One shaft must drive both load chains of a carousel and keep them in step. Positions are measured from the machine's middle.

On each side, a load sprocket's hub sits from 808.7 to 858.7 mm, and a bearing's inner ring from 891 to 942.6 mm. On the right, a chain wheel's hub follows up to 994 mm. All bores are 50 mm. Keys are 14 × 9 × 45 mm: one for each load sprocket, and two opposite each other for the chain wheel. Loose sleeves fill the gaps between sprockets and bearings.

The wheel brings in 464 N m, half of it for each sprocket, in both directions at 5.8 rpm. Its chain pulls down with 3.8 kN at 961 mm, and each load chain pulls up with about 1.7 kN at 816 mm. The bearings' balls carry the shaft at 910 mm. A small encoder stub must be fixed on the axis at the left end; it carries no load. We need 200 shafts a year.

If the sprockets are out of phase, every carrier hangs crooked. So I use one piece without a joint or weld, and mill both load-sprocket keyways in line.

It is sawn from C45 hollow bar, 50.8 × 12 mm, 1,940 mm long. The ends are ground to 49.98 mm from 808.7 mm outward. This leaves a 0.4 mm shoulder that stops each sprocket from moving inward, and the long middle stays as bought.

At full torque the ground end sees about 21 MPa in shear. The wheel's overhang adds 3.8 kN × 51 mm = 194 N m at the right bearing, about 17 MPa in bending. The load chains bend the tube the same way, so the worst place is the right load sprocket: 184 N m from the wheel and 1.7 kN × 94 mm = 160 N m make 344 N m, about 31 MPa. Half the torque twists the tube by 0.45° between the sprockets.

Keyways are 5.5 mm deep and leave 6.1 mm of wall over the bore. Two keys never share quite equally. Counted as one and a half, the wheel's keys bear 79 MPa on their flanks. The 26.8 mm bore takes the encoder stub. The tube is oiled, because a coating would spoil the fits.

The model, in CadQuery:

```python
"""Torque tube. The drive shaft, without a joint or a weld; the load sprockets' keyways are cut in line, and time the two chains."""

import cadquery as cq

CHAIN_X = 816
SPROCKET_T = 14.6
SPROCKET_X = CHAIN_X - SPROCKET_T / 2
SLIP_FIT = 0.02
LEAD_IN, PIN_EDGE = 0.5, 0.3
SHAFT, SHAFT_STOCK, SHAFT_X = 50, (50.8, 12), (-946, 994)  # one tube through both bearings, its ends ground to h7
SHAFT_BORE = SHAFT_STOCK[0] - 2 * SHAFT_STOCK[1]
KEY, KEY_DEPTH = (14, 9, 45), 5.5  # DIN 6885 B
KEY_X = (SPROCKET_X + 2.5, SHAFT_X[1] - KEY[2] - 0.5)  # inner ends: under the load sprockets, under the chain wheel


def turned(steps, bore=0, edge=LEAD_IN):
    """Half section of a shaft from its steps (diameter, from, to), chamfered at both ends."""
    outline = [(d / 2, z) for d, start, end in steps for z in (start, end)]
    (r0, z0), (r1, z1) = outline[0], outline[-1]
    points = [(bore / 2, z0), (r0 - edge, z0), (r0, z0 + edge), *outline[1:-1], (r1, z1 - edge), (r1 - edge, z1), (bore / 2, z1)]
    return cq.Workplane("XZ").polyline(points).close()


TORQUE_TUBE = [(SHAFT - SLIP_FIT, SHAFT_X[0], -SPROCKET_X), (SHAFT_STOCK[0], -SPROCKET_X, SPROCKET_X), (SHAFT - SLIP_FIT, SPROCKET_X, SHAFT_X[1])]
KEYWAYS = [(1, KEY_X[0]), (1, -KEY_X[0] - KEY[2]), (1, KEY_X[1]), (-1, KEY_X[1])]  # side, the key's left end

shaft = turned(TORQUE_TUBE, SHAFT_BORE, edge=PIN_EDGE).revolve(360, (0, 0, 0), (0, 1, 0))
for side, start in KEYWAYS:
    keyway = (
        cq.Workplane("YZ", origin=(side * (SHAFT / 2 - KEY_DEPTH), 0, start + KEY[2] / 2))
        .slot2D(KEY[2] + KEY[0], KEY[0], 90)
        .extrude(side * KEY[1])
    )
    shaft = shaft.cut(keyway)

result = shaft
```
